Your part closes each end of a carbon brace that ties two splayed drone legs together, and links it to a fork on the leg.

Origin at the fork's bolt; z along the brace.
- Fork: 6.3 mm gap, M3 cross bolt. Its closed root is 6 mm behind the bolt, and its arms reach 6 mm past it.
- Brace: tube 14 mm outside, 12 bore, starting at z = 16. Glue is allowed here.
- The brace meets the two legs at different angles, 15 and 25 degrees from square. The same part must serve both ends.

On a hard landing the legs try to spread and pull with about 75 N along the brace. The joint gets sun, dew and knocks. Forty a year.

Since the brace meets the legs at two angles, a fixed end would need two versions. A flat tongue on a bolt turns to either.

The tongue is 6 mm thick, which leaves 0.3 mm in the fork, and 10 mm wide. Its end is rounded to 5 mm about a 3.4 mm hole, so it swings 1 mm clear of the fork's root. At z = 13 it meets a 14 mm collar, beyond the reach of the fork's arms. The tube butts against that collar at z = 16.

A plug 11.8 mm in diameter and 20 long goes into the tube, with 0.1 mm all round for glue and a 1 mm chamfer to start it.

75 N across the eye, on (10 - 3.4) x 6 = 40 mm², is about 2 MPa. PA12 carries that easily, and forty a year are printed from powder without a tool.

The model, in build123d:

```python
"""Brace end."""

from build123d import *

M3_CLEAR = 3.4
EYE_R = 5
BRACE_D, BRACE_BORE, BRACE_TONGUE, BRACE_NECK, BRACE_PLUG = 14, 12, 6, (13, 16), 20
LOW = (Align.CENTER, Align.CENTER, Align.MIN)
HIGH = (Align.CENTER, Align.CENTER, Align.MAX)

with BuildPart() as end:
    with Locations((0, 0, BRACE_NECK[1])):
        Cylinder((BRACE_BORE - 0.2) / 2, BRACE_PLUG, align=LOW)
        chamfer(end.edges().sort_by(Axis.Z)[-1], 1)
        Cylinder(BRACE_D / 2, BRACE_NECK[1] - BRACE_NECK[0], align=HIGH)
    with BuildSketch(Plane.YZ):
        Circle(EYE_R)
        Rectangle(2 * EYE_R, BRACE_NECK[0], align=(Align.CENTER, Align.MIN))
        Circle(M3_CLEAR / 2, mode=Mode.SUBTRACT)
    extrude(amount=BRACE_TONGUE / 2, both=True)

result = end.part
```
